This screw works a supply terminal: it pushes a small plate onto a busbar pin and pulls a steel cage up behind a wire. Positions run along its axis from the rail seat.

- Cage: threaded M5 x 0.8.
- Plate: 1.2 mm thick, front face at 19.2 mm with the terminal open; hole 3.2 mm, countersunk to 4.1 mm on the rear. The plate must come back with the screw, must not turn with it, and needs a flat rear face.
- Housing: a rim at 37.8 mm with a 7 mm hole, through which the driver comes. The screw must not pass it.
- Driver: PZ2, 2.5 Nm, giving 3,100 N.
- Yearly need: 300,000.

Between rim and plate there are 18.6 mm. A 2.8 mm head, a 15.5 mm shank and 0.3 mm of play fill them. The head is 8.5 mm wide, so the 7 mm hole keeps it in. A low dome reaches into the hole and gives the cross recess its 2.7 mm of depth, so that it ends 0.8 mm above the head's underside.

Cold heading C10C suits both number and shape. The head takes about two diameters of the 4.5 mm wire, and the thread is rolled to M5.

At the tip a 3 mm spigot goes through the plate. It is formed in two blows, each taking a third off the section. Once the plate is on, its end is spread to 3.7 mm in the countersink, flush with the rear face and still free to turn. The 4 mm shoulder pushes on the ring round the 3.2 mm hole: 3,100 / 4.5 = 690 MPa. The screw is therefore case hardened, with the spigot annealed again for riveting.

The part in OpenSCAD (millimetres):

```openscad
// Input screw. Its spigot is spread in the pressure plate's countersink, so that it still turns there.
// Z = 0 is the head's underside, 34.7 mm from the rail seat with the terminal open; Z points to the front.

$fn = 96;
eps = 0.01;

RETAINER_D = 7;
SCREW_D = 5;
HEAD_D = 8.5;
HEAD_H = 2.8;
DOME_H = 0.7;
// ISO 4757 PZ2 recess; its wings end square
CROSS = [5.2, 1];
CROSS_DEPTH = 2.7;
CROSS_RIB = 1.5;
BLANK_D = 4.5;  // the shank before its thread is rolled
SCREW_L = 15.5;
PLATE_SHEET = 1.2;
SPIGOT_D = 3;
SPIGOT_HEAD = 3.7;

top = HEAD_H + DOME_H;
neck = BLANK_D / 2;
end = -SCREW_L;
tip = end - PLATE_SHEET;

function xy(c) = [c[0], c[1]];
function unit(v) = v / norm(v);

// The arc in a square corner p between its neighbours a and b.
function arc(a, p, b, r, steps = 24) =
    let (u = unit(a - p), v = unit(b - p), centre = p + r * (u + v))
    [for (i = [0 : steps]) centre - r * (v * cos(90 * i / steps) + u * sin(90 * i / steps))];

// A polygon; a third number rounds its square corner.
module rounded(corners) {
    n = len(corners);
    polygon([
        for (i = [0 : n - 1])
            let (c = corners[i])
            each len(c) > 2
                ? arc(xy(corners[(i + n - 1) % n]), xy(c), xy(corners[(i + 1) % n]), c[2])
                : [c]
    ]);
}

// From the recess over head and shank to the tip.
module screw_profile() {
    head = [
        // the recess's cone starts inside the cross, which cuts the floor
        [0, top - 0.75 * CROSS_DEPTH],
        [1, top - 0.75 * CROSS_DEPTH],
        [1.6, top],
        [RETAINER_D / 2 - 0.2, HEAD_H],
        [HEAD_D / 2, HEAD_H, 0.4],
        [HEAD_D / 2, 0, 0.3],
        [neck, 0, 0.3]
    ];
    thread = [
        [neck, -1],
        [SCREW_D / 2, -1.2],
        [SCREW_D / 2, end + SCREW_D / 2 - 2],
        [2, end]
    ];
    spigot = [
        [SPIGOT_D / 2, end],
        [SPIGOT_D / 2, tip + (SPIGOT_HEAD - SPIGOT_D) / 2],
        [SPIGOT_HEAD / 2, tip],
        [0, tip]
    ];
    rounded(concat(head, thread, spigot));
}

// The recess's four wings and the grooves between them.
module cross_profile() {
    a = CROSS[0] / 2;
    b = CROSS[1] / 2;
    quarter = [[a, -b], [a, b], [2 * b, b], [CROSS_RIB, CROSS_RIB], [b, 2 * b]];
    polygon([
        for (k = [0 : 3], p = quarter)
            [p[0] * cos(90 * k) - p[1] * sin(90 * k), p[0] * sin(90 * k) + p[1] * cos(90 * k)]
    ]);
}

module screw() {
    difference() {
        rotate_extrude() screw_profile();
        translate([0, 0, top - CROSS_DEPTH])
            linear_extrude(height = CROSS_DEPTH + eps) cross_profile();
    }
}

screw();
```
